- Job: one of two upright plates that hold the root tube of an octocopter's rotor arm inside the body, and also pass landing gear and payload loads up into the frame.
- Datum: the tube's axis; heights count upward.
- Tube: 55 mm outside, bonded in. A 4 mm pin from above locks it; the pin's tip stands 26 mm above the axis.
- Crown plate: lies on top at +34 mm, two M3 screws at ±15 mm.
- Deck: its top is at -34.5 mm, two M3 screws from below at ±24 mm. Its opening is 36.4 mm wide and is cut to suit the plate's thickness.
- Rib: lies against either side at ±18 mm, one M3 at -46 mm.
- Gear hanger: bolts on from below at -90 mm, two M3 at ±13 mm, up to 0.6 kN each.
- The tube presses up or down with up to 1.2 kN.
- Inside the closed body, with vibration. 240 a year.

The plate has to take screws from above, below and the side, all in its own plane, so its thickness comes from the threads. In 6 mm plate an M3 thread leaves 1.5 mm of metal on each face. I cut the outline by laser from 6061-T6 and mill only the bore, to 55.2 mm, which leaves 0.1 mm all round for adhesive. A 0.5 mm chamfer on one face leads the tube in.

The ring round the bore is 63 mm across and 3.9 mm thick at the sides. Shoulders 56 mm wide sit on the deck and take the tube's downward push directly. Below them two legs, 9.5 mm wide, pass through the deck and join in a 6 mm sole.

The hanger's screws lie under the legs, so their 9 mm threads run up into solid metal instead of ending in the sole. The arch between the legs only saves weight. Threads on both sides let the rib lie on either one. Anodising prepares the plate for bonding.

The part in build123d (millimetres):

```python
"""Gear yoke, drawn lying flat: the tube's axis is z, and heights run along y."""

from build123d import *

KEY_D = 4
KEY_PRESS = 0.03
INNER_D = 55
DECK_Z = -36
DECK_T = 1.5
YOKE_T = 6
YOKE_RING_D = 63
YOKE_BORE = INNER_D + 0.2
YOKE_LEAD_IN = 0.5
YOKE_SHOULDER, YOKE_SCREW, YOKE_HEAD = 28, 24, 19.5  # half widths on the deck and under the crown
YOKE_LEGS = 18
YOKE_LEG_W = 9.5
YOKE_ARCH = -39
YOKE_BASE, YOKE_SOLE, YOKE_FOOT_SCREW = -90, 6, 13  # the legs run down to a foot, which takes two of the hanger's screws
YOKE_PIN_R = 26
CROWN_Z = 34
CROWN_SCREW = 15
RIB_SCREW_Z = -46
DECK_TOP = DECK_Z + DECK_T


def outline(rows, plane=Plane.XY):
    """A sketch through corners (u, v) or (u, v, corner radius)."""
    with BuildSketch() as sketch:
        Polygon(*[r[:2] for r in rows], align=None)
        for r in rows:
            if len(r) > 2:
                fillet(sketch.vertices().sort_by_distance(r[:2])[0], r[2])
    return plane * sketch.sketch


def both_sides(rows):
    return rows + [(-r[0], *r[1:]) for r in rows[::-1]]


YOKE_TAPS = [(Pos(s * y, z, YOKE_T / 2) * turn, 7.5) for s in (-1, 1)
             for y, z, turn in ((CROWN_SCREW, CROWN_Z, Rot(-90, 0, 0)), (YOKE_SCREW, DECK_TOP, Rot(90, 0, 0)), (YOKE_LEGS, RIB_SCREW_Z, Rot(0, 90 * s, 0)))]
FOOT_TAPS = [(Pos(s * YOKE_FOOT_SCREW, YOKE_BASE, YOKE_T / 2) * Rot(90, 0, 0), 9) for s in (-1, 1)]
YOKE_PIN = Pos(0, CROWN_Z, YOKE_T / 2) * Rot(-90, 0, 0)
bottom = YOKE_BASE
sole = YOKE_SOLE
taps = YOKE_TAPS + FOOT_TAPS

gap = YOKE_LEGS - YOKE_LEG_W
with BuildPart() as yoke:
    with BuildSketch():
        add(outline(both_sides([(YOKE_LEGS, bottom, 1), (YOKE_LEGS, DECK_TOP), (YOKE_SHOULDER, DECK_TOP), (YOKE_SHOULDER, 0), (YOKE_HEAD, 0), (YOKE_HEAD, CROWN_Z, 1)])))
        add(outline(both_sides([(gap, bottom + sole, 4) if sole else (gap, bottom), (gap, YOKE_ARCH, 4)])), mode=Mode.SUBTRACT)
        Circle(YOKE_RING_D / 2)
        Circle(YOKE_BORE / 2, mode=Mode.SUBTRACT)
    extrude(amount=YOKE_T)
    chamfer([e for e in yoke.edges().group_by(Axis.Z)[-1].filter_by(GeomType.CIRCLE) if abs(e.radius - YOKE_BORE / 2) < 0.01], YOKE_LEAD_IN)
    with Locations(YOKE_PIN):
        Hole((KEY_D - KEY_PRESS) / 2, CROWN_Z - YOKE_PIN_R)
    for place, depth in taps:
        with Locations(place):
            Hole(3 / 2, depth)  # M3

result = yoke.part
```
